Two per robot, 1,000 a year: a cover for the side of the forearm that faces the robot's screen. Its neighbour is the outer half, whose rim at the seam plane z 0 is symmetrical about x, with these half widths at distances from the elbow: 5 at -36, 15 at -27, 27 at 0, 38 at 50, 42 from 110 to 140, 36 at 200, 23 at 245, 12 at 266 and 5 mm at 274, and which may carry a gate stub up to half a millimetre high at x 125, y -42. An aluminium spine 6.35 mm thick lies centred on the seam plane and bears all arm loads, with holes at x 70 and 220, y 0, leading to M4 threads in the outer half; two screw heads stand 4 mm above it near the elbow, and a peg on the screen passes about 25 mm from the seam plane.

With the spine bearing the load, what remains is a light, smooth skin with two screw seats. I mould it in ABS, 2.5 mm thick, and paint it.

The shell is 18 mm high at its fullest, which keeps 7 mm from the peg as the arm swings past. At the elbow it is 13 mm high. That leaves about 7 mm between spine and skin, enough for the 4 mm screw heads. The flanks lean in by 3 degrees for the mould. The flat faces at the two ends, up to 4 mm high, lean in by 1 degree, inside and out: square to the seam they would have no draft, and would scrape along the mould.

Both screws sit on the long axis, so the same moulding serves the left and the right arm. Each well has an 8.5 mm bore for a 7 mm cap head and a 2.5 mm floor that rests on the spine. The screws face the robot, away from the visitor.

A pocket in the rim, 5 mm long, 0.6 mm deep and reaching 2 mm in from the outer edge, takes the other half's gate stub. Without it the stub would hold the seam open, or somebody would have to trim every piece.

The model, in FreeCAD:

```python
"""Forearm inner."""

import math
import FreeCAD as App
import Part
from FreeCAD import Vector


def tan(degrees):
    return math.tan(math.radians(degrees))


THICK_PLATE = 6.35
CLEAR = {3: 3.4, 4: 4.5, 5: 5.5, 6: 6.6, 8: 9}  # ISO 273 medium
MOULDED = 2.5
GATE_POCKET = (4, 5, 0.6)  # takes the gate stub of the moulding that seats here: across its rim, along it, and deep
WELL_D, WELL_WALL = 8.5, 1.8  # moulded screw wells
FOREARM = [(-36, 5, 4), (-27, 15, 8), (0, 27, 13), (50, 38, 17), (110, 42, 18), (140, 42, 18), (200, 36, 17), (245, 23, 13), (266, 12, 8), (274, 5, 4)]
FOREARM_SCREWS = [(70, 0), (220, 0)]
FOREARM_GATE = (125, max(row[1] for row in FOREARM))  # each half's rim is relieved opposite the other's gate stub


def spline_poles(points, ways):
    """Poles of the cubic spline through the points, one knot apart, that leaves and arrives with the given tangents."""
    last = len(points) - 1
    factors, slopes = [0], [ways[0]]
    for k in range(1, last):
        factors.append(1 / (4 - factors[-1]))
        slopes.append(((points[k + 1] - points[k - 1]) * 3 - slopes[-1]) * factors[-1])
    slopes.append(ways[1])
    for k in range(last - 1, 0, -1):
        slopes[k] = slopes[k] - slopes[k + 1] * factors[k]
    inner = [points[k] * 2 + slopes[k] * (2 / 3) - points[k + 1] + slopes[k + 1] * (1 / 3) for k in range(1, last)]
    return [points[0], points[0] + ways[0] * (1 / 3), *inner, points[-1] - ways[1] * (1 / 3), points[-1]]


def section(plane, half, high, n, slope=0.0):
    """An outline on the plane, half to each side and high above its base line. n: 2 an ellipse, 4 nearly square. Its sides lean in by slope."""
    lean = slope * high
    turns = [k * math.pi / 400 for k in range(401)]
    rise = [math.sin(t) ** (2 / n) if 0 < k < 400 else 0 for k, t in enumerate(turns)]
    fine = [Vector((half - lean * r) * math.copysign(abs(math.cos(t)) ** (2 / n), math.cos(t)), high * r, 0) for t, r in zip(turns, rise)]
    run = [0]
    for a, b in zip(fine, fine[1:]):
        run.append(run[-1] + (b - a).Length)
    points = [fine[0]]
    for k in range(1, 12):
        s = run[-1] * k / 12
        i = max(j for j, r in enumerate(run) if r <= s)
        points.append(fine[i] + (fine[i + 1] - fine[i]) * ((s - run[i]) / (run[i + 1] - run[i])))
    points.append(fine[-1])
    ways = [Vector(-lean, way * high, 0).normalize() * (run[-1] / 12) for way in (1, -1)]
    poles = [plane.multVec(p) for p in spline_poles(points, ways)]
    curve = Part.BSplineCurve()
    curve.buildFromPolesMultsKnots(poles, [4] + [1] * 11 + [4], [float(k) for k in range(13)], False, 3)
    return Part.Wire([curve.toShape(), Part.LineSegment(poles[-1], poles[0]).toShape()])


def even(rows, count=22):
    """Rows at even steps, on curves that pass through the given ones and never overshoot them."""
    steps = [math.hypot(b[0] - a[0], max(abs(v - u) for u, v in zip(a[1:], b[1:]))) for a, b in zip(rows, rows[1:])]
    rates = [[(v - u) / h for u, v in zip(a, b)] for a, b, h in zip(rows, rows[1:], steps)]
    slopes = [rates[0], *([2 * p * q / (p + q) if p * q > 0 else 0 for p, q in zip(a, b)] for a, b in zip(rates, rates[1:])), rates[-1]]
    out = []
    for i in range(count):
        s, k = i * sum(steps) / (count - 1), 0
        while k < len(steps) - 1 and s > steps[k]:
            s, k = s - steps[k], k + 1
        t, h = s / steps[k], steps[k]
        out.append([(1 + 2 * t) * (1 - t) ** 2 * a + t * (1 - t) ** 2 * h * p + t * t * (3 - 2 * t) * b + t * t * (t - 1) * h * q for a, b, p, q in zip(rows[k], rows[k + 1], slopes[k], slopes[k + 1])])
    return out


def forearm_form(wall=0.0):
    """Half of the forearm, above its seam; with wall, the room inside it."""
    rows, share = list(FOREARM), wall / MOULDED
    for end, inward in ((0, 1), (-1, -2)):
        rows[end] = tuple(a + (b - a) * 0.3 * share for a, b in zip(rows[end], rows[inward]))
    upright = App.Rotation(Vector(1, 1, 1), 120)  # x along y, y along z
    sections = []
    for k, (x, half, high) in enumerate(even(rows, 30)):
        draft = App.Rotation(Vector(0, 1, 0), (k == 0) - (k == 29))  # both ends have draft
        plane = App.Placement(Vector(x, 0, -share), draft * upright)
        sections.append(section(plane, half - wall * 1.15, high - wall + share, 2.1, tan(3)))
    return Part.makeLoft(sections, True, False, False, 8)


def boss(height, d, base):
    """A drafted post that widens from its end at base toward the wall."""
    return Part.makeCone(d / 2, d / 2 + height * tan(0.75), height, base)


def limb_half(form, screws, spine):
    """Half a limb, with screw wells that reach down to its spine."""
    seats = [Vector(x, y, spine / 2) for x, y in screws]
    room = form(MOULDED)
    for seat in seats:
        room = room.cut(boss(60, WELL_D + 2 * WELL_WALL, seat))
    half = form().cut(room)
    for seat in seats:
        half = half.cut(boss(60, WELL_D, seat + Vector(0, 0, MOULDED)))
        half = half.cut(Part.makeCylinder(CLEAR[4] / 2, 3 * MOULDED, seat - Vector(0, 0, 1.5 * MOULDED)))
    return half


half = limb_half(forearm_form, FOREARM_SCREWS, THICK_PLATE)
across, along, deep = GATE_POCKET
pocket = Part.makeBox(along, across, deep + 1, Vector(FOREARM_GATE[0] - along / 2, -FOREARM_GATE[1] - across / 2, -1))

result = half.cut(pocket).removeSplitter()
Part.show(result)
```
